Design the front end of a hydraulic cylinder whose rod pulls. It closes the oil space, guides the rod and keeps dirt out. Measure from the tube's front end face.

- Tube: 114.3 mm outside, 89 mm bore from 25 mm inwards, internal M95 x 2 thread 20 mm deep, then a 96 mm relief as far as the bore.
- Oil ports, 8 mm, are centred 45 mm inside and must stay open. The piston's front comes to 40.4 mm inside.
- Rod: 41.275 mm, chromed. The eye on it comes to 50 mm outside.
- Bought seals: a rod lip seal (50.8 mm outside, 8 mm groove), a wiper (49.2 mm, 5 mm groove), guide tape 1.5 mm thick and 10 mm wide, and an O-ring 82 x 4 with a 1.5 mm back-up ring for the bore.
- Pressure: 250 bar at most, which pushes the head out with 122 kN.
- Seals must be replaceable; 800 a year.

The head screws into the tube, so it comes out for new seals. Its M95 thread is 17 mm long, of which 15 mm engage the tube's; at 122 kN it shears with about 122,000 / (π x 95 x 15 / 2) = 55 MPa, which plain C45 takes easily.

It reaches 38 mm into the tube, clear of the ports and 2.4 mm short of the piston. Outside is a 113 mm flange, 12 mm thick, with two 6 mm holes for a pin spanner.

Along the rod, from the oil side, come two guide bands, then the lip seal, then the wiper. The bands thus run in oil. They keep the steel 0.25 mm off the rod all round, so the chrome can't be scored.

The O-ring's groove is in the 88.9 mm spigot and is 6.5 mm wide, for ring and back-up ring together. Gland, spigot and thread are turned in one chucking, which keeps the rod in line with the bore.

The model, in build123d:

```python
"""Cylinder head. z runs along the rod and out of the tube, whose front end face lies at z = 575."""

from collections import namedtuple
from math import atan2, degrees, dist
from build123d import *

PILOT_PLAY = 0.1
FINE = 1.5  # pitch of plugs and pressure fittings
PITCH = {3: 0.5, 4: 0.7, 5: 0.8, 6: 1, 8: 1.25, 10: 1.5, 12: 1.75, 16: 2, 20: 2.5, 24: 3, 30: 2, 95: 2}
TAP_DRILL = {3: 2.5, 4: 3.3, 5: 4.2, 6: 5, 8: 6.8, 10: 8.5, 12: 10.2, 16: 14, 20: 17.5, 24: 21, 30: 28}
BORE_D = 89
TUBE_TO = 575
ROD_D = 41.275
HEAD_AT = 537
BAND_W, BAND_T, LAND_GAP, CUP_W = 10, 1.5, 0.25, 8  # guide bands keep the steel lands this far apart; width of the lip seals' grooves
ROD_BANDS = (3, 17)
ROD_SEAL_AT = 31
WIPER_AT = 43


def along_z(z=0, x=0, y=0, way=1):
    return Plane((x, y, z), x_dir=(1, 0, 0), z_dir=(0, 0, way))


def broken(profile):
    """Corners (r, z, c) of a turned profile become chamfers of size c."""
    points = []
    for before, here, after in zip(profile[-1:] + profile[:-1], profile, profile[1:] + profile[:1]):
        if len(here) == 2:
            points.append(here)
            continue
        for other in (before, after):
            share = here[2] / dist(here[:2], other[:2])
            points.append((here[0] + (other[0] - here[0]) * share, here[1] + (other[1] - here[1]) * share))
    return points


def turned(profile, at=Plane.XY, mode=Mode.ADD, rounds=None):
    """Revolves a profile of (r, z) about the frame's z; rounds gives the radius at numbered corners."""
    with BuildSketch(Plane(at.origin, x_dir=at.x_dir, z_dir=-at.y_dir)) as half:
        with BuildLine():
            Polyline(*broken(profile), close=True)
        make_face()
        for corner, radius in (rounds or {}).items():
            fillet(half.vertices().sort_by_distance(profile[corner][:2])[0], radius)
    revolve(half.sketch, Axis(at.origin, at.z_dir), mode=mode)


def drilled(at, spots, d, depth, mode=Mode.SUBTRACT):
    """Holes that go into the face which the frame lies on."""
    with Locations(at), Locations(*spots):
        Cylinder(d / 2, depth, align=(Align.CENTER, Align.CENTER, Align.MAX), mode=mode)


Facing = namedtuple("Facing", "name at d cored island", defaults=(0, 0))  # cleared over d, round a spigot if island is given
Seat = namedtuple("Seat", "name at steps cored", defaults=(0,))  # stepped bore [(diameter, depth), ...] with a lead-in
Holes = namedtuple("Holes", "name at spots d depth kind head fine", defaults=("through", None, False))  # head: counterbore (diameter, depth)
Groove = namedtuple("Groove", "name at bore clip depth")  # for a circlip that bears on a ring so far down a bore
Slots = namedtuple("Slots", "name at spots depth through", defaults=(False,))  # radial, for a reducer's dowels: its register centres it, they take only torque
SKIM, LEAD_IN = 14, 0.8
DOWEL_D, DOWEL_SLOT_L = 12, 14


def tapping(holes):
    """Tap drill and pitch."""
    return (holes.d - FINE, FINE) if holes.fine else (TAP_DRILL[holes.d], PITCH[holes.d])


def cleared(f):
    """The room that a machined feature clears."""
    with BuildPart(mode=Mode.PRIVATE) as room:
        if isinstance(f, Facing):
            sleeve(f.island, f.d, 0, SKIM, f.at)
        elif isinstance(f, Seat):
            profile, top = [(0, 0), (f.steps[0][0] / 2 + LEAD_IN, 0)], LEAD_IN
            for d, depth in f.steps:
                profile += [(d / 2, -top), (d / 2, -depth)]
                top = depth
            turned(profile + [(0, -top)], f.at)
        elif isinstance(f, Groove):
            sleeve(0, f.clip.groove, -f.depth, f.clip.slot - f.depth, f.at)
        elif isinstance(f, Slots):
            with BuildSketch(f.at):
                for x, y in f.spots:
                    with Locations((x, y)):
                        SlotOverall(DOWEL_SLOT_L, DOWEL_D, rotation=degrees(atan2(y, x)))
            extrude(amount=-f.depth)
        else:
            drilled(f.at, f.spots, f.d, f.depth, Mode.ADD)
            if f.kind == "tap":
                d, pitch = tapping(f)
                drilled(f.at, f.spots, d, f.depth + 3 * pitch, Mode.ADD)
            if f.head:
                drilled(f.at.offset(SKIM), f.spots, f.head[0], SKIM + f.head[1], Mode.ADD)
    return room.solids()


def machine(features):
    add([solid for f in features for solid in cleared(f)], mode=Mode.SUBTRACT)


def groove(lip, floor, start, width):
    """The four corners of a groove in a turned profile, with z rising."""
    return [(lip, start), (floor, start), (floor, start + width), (lip, start + width)]


def sleeve(bore, d, start, end, at=Plane.XY, mode=Mode.ADD):
    turned([(bore / 2, start), (d / 2, start), (d / 2, end), (bore / 2, end)], at, mode)


THREAD_R = 47.5
RING_ROOT = 41.25
SPIGOT_R = (BORE_D - PILOT_PLAY) / 2
GLAND_R = ROD_D / 2 + LAND_GAP
ROD_SEAL_R = 25.4
WIPER_R = 24.6
GLAND_GROOVES = [*(p for z in ROD_BANDS for p in groove(GLAND_R, ROD_D / 2 + BAND_T, HEAD_AT + z, BAND_W)), *groove(GLAND_R, ROD_SEAL_R, HEAD_AT + ROD_SEAL_AT, CUP_W),
                 *groove(GLAND_R, WIPER_R, HEAD_AT + WIPER_AT, 5)]
CYLINDER_HEAD_PROFILE = [(GLAND_R, HEAD_AT, 1), (SPIGOT_R, HEAD_AT, 1), *groove(SPIGOT_R, RING_ROOT, HEAD_AT + 3.5, 6.5), (SPIGOT_R, TUBE_TO - 22), (THREAD_R, TUBE_TO - 22, 1.5),
                         (THREAD_R, TUBE_TO - 5), (46, TUBE_TO - 5), (46, TUBE_TO), (56.5, TUBE_TO, 0.5), (56.5, TUBE_TO + 12, 2), (GLAND_R, TUBE_TO + 12, 0.5),
                         *reversed(GLAND_GROOVES)]
CYLINDER_HEAD_CUTS = [Holes("spanner holes", along_z(TUBE_TO + 12), [(0, 36), (0, -36)], 6, 8, "blind")]
profile = CYLINDER_HEAD_PROFILE
cuts = CYLINDER_HEAD_CUTS

with BuildPart() as part:
    turned(profile)
    machine(cuts)

result = part.part
```
